Two posts hold up the rear of a machine's hood, 120 a year in all. Each stands on a 12 mm steel table that has a countersunk M8 hole on the post's axis. Heights count from the table's top. Two roof rails of 40 mm square section butt against adjacent faces, both centred at 775 mm, each with an M8 thread in the middle of the end that meets the post. The finished corner must end level with the rails at 795 mm, closed by a plastic cap 3 mm thick with a barbed peg 7 mm across and 7 mm long. Sheet panels and cable guides are screwed on at several heights with M5 nuts. Allow 420 N straight down, a quarter of the machine's weight.

The cap takes 3 mm of the 795, so the post is sawn to 792 mm. It is 40 mm T-slot profile in 6063-T6, the same width as the rails. With some 790 mm² of section, 420 N gives 0.5 MPa. The slots are the real reason for the profile: they take panels and cable guides at any height.

The lower end is tapped M8, 24 mm deep; a 30 mm screw through the table reaches 18 mm. At 775 mm two 6 mm holes cross the post, one for each rail. A key goes through them to the joint screws, whose heads lie in the slots.

The core is opened to 6.98 mm for the cap's peg, 9 mm deep. That ends 5 mm above the key holes. After jig drilling the post is anodised.

The part in build123d (millimetres):

```python
"""Rear post."""

from functools import cache
from itertools import product as combinations
from build123d import *

UP = (0, 0, 1)
DOWN = (0, 0, -1)
RIGHT = (1, 0, 0)
BACK = (0, 1, 0)
CUT = Mode.SUBTRACT
LOW = (Align.CENTER, Align.CENTER, Align.MIN)


def step(point, way, distance):
    return tuple(p + w * distance for p, w in zip(point, way))


def at(x, y, z, way, slot=None):
    """Spots on a grid: a point, the way that a screw or pin goes in, and the run of the profile slot that it meets."""
    return [(point, way, slot) for point in combinations(*[v if isinstance(v, (list, tuple)) else [v] for v in (x, y, z)])]


ROOF = 1600
HOOD = 40
SLOT, LIP, SLOT_DEEP, SLOT_WIDE, CORE = 8.2, 4.5, 12.2, 20, 6.8  # T-slot 8, core for M8
KEY_HOLE = 6
TABLE_Z = (793, 805)
TABLE = TABLE_Z[1]
ROOF_RAIL_Z = ROOF - HOOD / 2
END_CAP, PEG, PEG_L = 3, 7, 7
PRESS = -0.02


def facing(point, way, x=None):
    """A place whose z axis points that way."""
    return Plane(point, x_dir=x or (UP if abs(way[0]) > 0.9 else (way[1], -way[0], 0) if abs(way[1]) > 0.9 else RIGHT), z_dir=way).location


def symmetric(points):
    """The right half of an outline, and its mirror image."""
    return points + [(-point[0], *point[1:]) for point in reversed(points)]


def rounds(spots, d, length, start=0, mode=Mode.ADD):
    with Locations(*[facing(step(point, way, start), way) for point, way, _ in spots]):
        Cylinder(d / 2, length, align=LOW, mode=mode)


def holes(spots, d, depth, start=0):
    rounds(spots, d, depth, start, CUT)


def slot_section(width):
    face, floor = width / 2, SLOT_WIDE / 2 - 4.7
    return symmetric([(SLOT / 2, face + 1), (SLOT / 2, face - LIP), (SLOT_WIDE / 2, face - LIP), (SLOT_WIDE / 2, face - 7), (floor, face - SLOT_DEEP)])


@cache
def profile_section(width):
    with BuildSketch() as section:
        RectangleRounded(width, width, 3)
        with PolarLocations(0, 4):
            Polygon(*reversed(slot_section(width)), align=None, mode=CUT)
        Circle(CORE / 2, mode=CUT)
        with GridLocations(width / 2 + 11, width / 2 + 11, 2, 2):
            Rectangle(width / 2 - 15, width / 2 - 15, mode=CUT)
    return section.sketch


width = HOOD
length = ROOF - END_CAP - TABLE
tapped_ends = [UP]
thread = 24
key_holes = [(ROOF_RAIL_Z - TABLE, way) for way in (RIGHT, BACK)]
capped = True

with BuildPart() as bar:
    extrude(profile_section(width), length)
    for way in tapped_ends:
        holes(at(0, 0, length * (way == DOWN), way), 8, thread)
    for z, way in key_holes:
        holes(at(0, 0, z, way), KEY_HOLE, width, -width / 2)
    if capped:
        holes(at(0, 0, length, DOWN), PEG + PRESS, PEG_L + 2)

result = bar.part
```
